The nose piece of a racing-style camera drone holds the pilot's camera and guides the battery's catch. It sits between two plates 35 mm apart, on 6 mm posts at x = 97, y = ±15 (x forward from the thrust centre; heights from the lower plate). The camera is 20 mm wide with two M2 threads in each side, 6 mm apart; the upper pair lies at x = 116.4, height 25.5. It must tilt from level to 60° up about that pair and stay where it is set. The catch is centred at x = 97: 10 mm long, 20 mm wide and 9 mm tall, with a 10 mm wide thumb piece pointing forward, whose top lies at height 0 while the catch is down. It rises 9 mm against a 5 mm spring whose top end rests at height 19. The spring pushes with 10 N at most. The yearly number is 200.

Two jobs meet in a small space, with a blind cavity and curved slots. Powder-printed PA12 makes that in one piece without tools.

Collars of 9.6 mm diameter with 6.4 mm bores slip over the posts. They are 35 mm tall, so the plates hold the cradle and it needs no screws.

Two cheeks stand 20.2 mm apart, 0.1 mm clear of the camera on each side. Each has a 2.4 mm hole for the upper screw and an arc slot of 6 mm radius for the lower one. The slot's ends stop the tilt at 0 and 60°, and the tightened screws hold it. A recess leaves the cheek 2 mm thick there and makes room for the screw heads.

Between the posts, a block houses the catch with 0.4 mm of play all round. Its cavity is 18 mm high: 9 for the catch and 9 for its lift, so the roof is the upper stop. A 5.8 mm seat, 1 mm deep, centres the spring's top under a 2 mm roof.

CAD program (build123d, mm):

```python
"""Camera cradle."""

import math
from build123d import *

M2 = 2
M2_CLEAR = 2.4
PLATE_T = 3
SOLE, LANDING_T = 2, 4
BATTERY_Z = SOLE + LANDING_T
BATTERY_H = 45
PAD_T, SLIDE_PLAY = 1, 0.3
SLIDE_Z = BATTERY_Z + BATTERY_H + PAD_T
FLOOR_Z = SLIDE_Z + PLATE_T + SLIDE_PLAY
BAY_Z, BAY_H = FLOOR_Z + PLATE_T, 35
BODY_W = 38
NOSE_POST = (97, 15)
CATCH_X = 97
CATCH_L = 10
CATCH_W = 16
CATCH_DROP = 8
THUMB_W = 10
CATCH_H, CATCH_EAR, CATCH_PLAY, CATCH_LIFT = 9, 2, 0.4, CATCH_DROP + 1
SPRING_D = 5
SPRING_L = 20
SPRING_Z = BAY_Z - 1
COLLAR_R = 4.8
POST_BORE = 6.4
CAMERA_AT, CAMERA_TILT, CAMERA_W, CAMERA_SCREWS, CHEEK_T = (114, BAY_Z + 22), 10, 20, [(3, 3), (3, -3)], 2
CAMERA_RANGE = (0, 60)  # up-tilt about the upper screw; the lower one clamps in an arc slot
ON_BASE = (Align.CENTER, Align.CENTER, Align.MIN)


def both(*points):
    """Each point, and its mirror image across the centre line."""
    return [(x, side * y) for x, y in points for side in (-1, 1)]


def polar(radius, angle):
    return radius * math.cos(math.radians(angle)), radius * math.sin(math.radians(angle))


CAMERA_PLACE = Pos(CAMERA_AT[0], 0, CAMERA_AT[1]) * Rot(0, -CAMERA_TILT, 0)
CAMERA_PIVOT = (CAMERA_PLACE * Pos(CAMERA_SCREWS[0][0], 0, CAMERA_SCREWS[0][1])).position
IN_BAY = Pos(0, 0, -BAY_Z)

x, y = NOSE_POST
gap, reach = CAMERA_W / 2 + 0.1, math.dist(*CAMERA_SCREWS)
cheek = Plane(IN_BAY * Pos(CAMERA_PIVOT) * Pos(0, gap + CHEEK_T, 0) * Rot(90, 0, 0))
(low, high), play = CAMERA_RANGE, math.degrees((M2_CLEAR - M2) / 2 / reach)
with BuildPart() as cradle:
    with BuildSketch():
        with Locations(NOSE_POST):
            Circle(COLLAR_R)
        Polygon((x, gap), (x + 32, gap), (x + 32, gap + CHEEK_T + 0.5), (x + 1, y + COLLAR_R - 0.2), align=None)
    extrude(amount=BAY_H)
    with BuildSketch(Plane.XZ):
        Polygon((x - 6, 0), (x + 10, 0), (x + 29, 18), (x + 31, 23), (x + 27, 30), (x + 10, BAY_H), (x - 6, BAY_H), align=None)
    extrude(amount=BODY_W, both=True, mode=Mode.INTERSECT)
    with BuildSketch(cheek):  # recess for both screw heads
        Polygon((0, 0), *[polar(reach, tilt - 90) for tilt in (low, (low + high) / 2, high)], align=None)
        offset(amount=2.6)
    extrude(amount=-6, mode=Mode.SUBTRACT)
    with BuildSketch(cheek):
        Circle(M2_CLEAR / 2)
        SlotArc(Edge.make_circle(reach, start_angle=low + play - 90, end_angle=high - play - 90), M2_CLEAR)
    extrude(amount=CHEEK_T, mode=Mode.SUBTRACT)
    with Locations((x, y + COLLAR_R, 25)):
        Box(1.5, 5, 16, mode=Mode.SUBTRACT)
    mirror(about=Plane.XZ)
    with Locations((CATCH_X, 0, 0)):
        Box(CATCH_L + 4.6, 2 * y - 5, SPRING_Z + SPRING_L + 2 - BAY_Z, align=ON_BASE)
        Box(CATCH_L + 2 * CATCH_PLAY, CATCH_W + 2 * (CATCH_EAR + CATCH_PLAY), CATCH_H + CATCH_LIFT, align=ON_BASE, mode=Mode.SUBTRACT)
        Box(CATCH_L, THUMB_W + 2 * CATCH_PLAY, CATCH_LIFT + 1, align=(Align.MIN, Align.CENTER, Align.MIN), mode=Mode.SUBTRACT)
        Cylinder(SPRING_D / 2 + CATCH_PLAY, SPRING_Z + SPRING_L - BAY_Z, align=ON_BASE, mode=Mode.SUBTRACT)
    with Locations(*both(NOSE_POST)):
        Hole(POST_BORE / 2)

result = cradle.part
```
